- Floor of a turning palletizer column, 350 mm square, welded on top. Datum: turning axis, underside.
- Slewing ring below, to be centred: 570 outside, 490 bore, 20 threads M16 on 535, 34 deep, first on +x. Its fixed inner ring has 20 screws on 455, to be retightened. The table turns ±145°.
- Welded below: a skirt, 620 outside; a 60 mm stop dog at (-165, 0).
- Slew drive centred at (168, 0): screws M12 at x = 128, 168, 208 and y = ±84. Its pinion and a 133 square of screw heads pass through.
- Standing on it: guide rods, 20 thick, at (20, ±80); four sensors M12 x 1 at radius 107, 28.5° and 54.5° either side of -x; an M6 nipple at (40, 200).
- Leads rise on the axis; water may collect inside the column.
- Loads: 6.5 kN·m overturning, 7.4 kN·m bending from the dog.
- 120 a year.

One 25 mm disc of S235, 620 across like the skirt, carries all of this. It is laser-cut, then drilled and tapped in a jig. Welding will distort it, so the ring's seat is cut afterwards, 3 mm deep and 570.2 across, which also centres the ring.

The M16 heads are sunk 10 mm. That leaves 12 mm of plate under them, and an M16 x 40 reaches 28 mm into the ring. Overturning adds only 4 x 6.5 / (20 x 0.535) = 2.4 kN a screw.

The dog's bending splits to both sides: 3.7 kN·m on a section 190 x 25 is 187 MPa, before the column's wall above it helps.

A 138 mm square opening lets the drive come out with its pinion. A 25 mm hole at (0, 227.5) comes over 17 inner screws; the drive's opening reaches the rest. The leads get a 100 mm bore, the rods blind sockets 11 deep, and four 9 mm holes drain the column.

The part in CadQuery (millimetres):

```python
"""Turntable."""

import math
import cadquery as cq

PITCH = {4: 0.7, 5: 0.8, 6: 1, 8: 1.25, 10: 1.5, 12: 1.75, 16: 2, 20: 2.5}
CLEAR = {4: 4.5, 5: 5.5, 6: 6.6, 8: 9, 10: 11, 12: 13.5, 16: 17.5, 20: 22}
COUNTERBORE = {6: 11, 8: 15, 10: 18, 12: 20, 16: 26}
NIPPLE_SEAT = 7


def ring(pcd, count, start=0):
    """Points evenly round a pitch circle."""
    return [(pcd / 2 * math.cos(a), pcd / 2 * math.sin(a)) for a in (math.radians(start + 360 * k / count) for k in range(count))]


def grid(xs, ys):
    return [(x, y) for x in xs for y in ys]


def both(size, middle=0):
    return (middle - size, middle + size)


def shifted(points, dx, dy=0):
    return [(x + dx, y + dy) for x, y in points]


SEAT_DEEP = 3
CABLE_BORE = 100
TARGET_R = 107
SLEW_LIMIT_AT, SLEW_SLOW_AT = 28.5, 54.5  # degrees from -x; a 20 mm wide target, fixed below on +x, trips them when the table has turned 146 and 120 degrees
SLEW_SENSORS = [ring(2 * TARGET_R, 1, a)[0] for a in (*both(SLEW_LIMIT_AT, 180), *both(SLEW_SLOW_AT, 180))]
MODULE = 4
RING_TEETH = 102
PINION_TEETH = 18
RING_D = 570
RACE_D = 490
TABLE_SEAT = (RACE_D - 8, RING_D + 0.2)
INNER_BOLTS, OUTER_BOLTS = ring(455, 20), ring(535, 20)
PINION_X = MODULE * (RING_TEETH - PINION_TEETH) / 2
TABLE_D = 620
TABLE_T = 25
TABLE_SINK = 10
GEAR_NIPPLE = (40, 200)
KEY_HOLE_AT, KEY_HOLE_D = INNER_BOLTS[5], 25
TABLE_DRAINS = grid(both(110), both(125))  # inside the column
DRIVE_SCREWS = grid((-40, 0, 40), both(84))
DRIVE_HOLE = 138
WEIGHT_X = 20
GUIDES = grid([0], both(80))
GUIDE_D = 20
GUIDE_SINK = 10
GUIDE_SOCKET = (GUIDE_D + 0.3, GUIDE_SINK + 1)


def core(m):
    """The tap drill."""
    return {8: 6.8, 12: 10.2}.get(m, m - PITCH[m])


seat = cq.Workplane("XY").circle(TABLE_SEAT[1] / 2).circle(TABLE_SEAT[0] / 2).extrude(SEAT_DEEP)

drive_hole = (
    cq.Workplane("XY")
    .center(PINION_X, 0)
    .rect(DRIVE_HOLE, DRIVE_HOLE)
    .extrude(TABLE_T)
    .edges("|Z")
    .fillet(8)
)

table = (
    cq.Workplane("XY")
    .circle(TABLE_D / 2)
    .circle(CABLE_BORE / 2)
    .extrude(TABLE_T)
    .cut(seat)
    .cut(drive_hole)
    .faces(">Z")
    .workplane(origin=(0, 0, TABLE_T))
    .pushPoints(OUTER_BOLTS)
    .cboreHole(CLEAR[16], COUNTERBORE[16], TABLE_SINK)
    .pushPoints(TABLE_DRAINS)
    .hole(CLEAR[8])
    .pushPoints(shifted(DRIVE_SCREWS, PINION_X) + SLEW_SENSORS)
    .hole(12)
    .pushPoints([KEY_HOLE_AT])
    .hole(KEY_HOLE_D)
    # a nipple's thread, with its tap drill right through
    .pushPoints([GEAR_NIPPLE])
    .cboreHole(core(6), 6, NIPPLE_SEAT)
    .pushPoints(shifted(GUIDES, WEIGHT_X))
    .hole(*GUIDE_SOCKET)
)

result = table
```
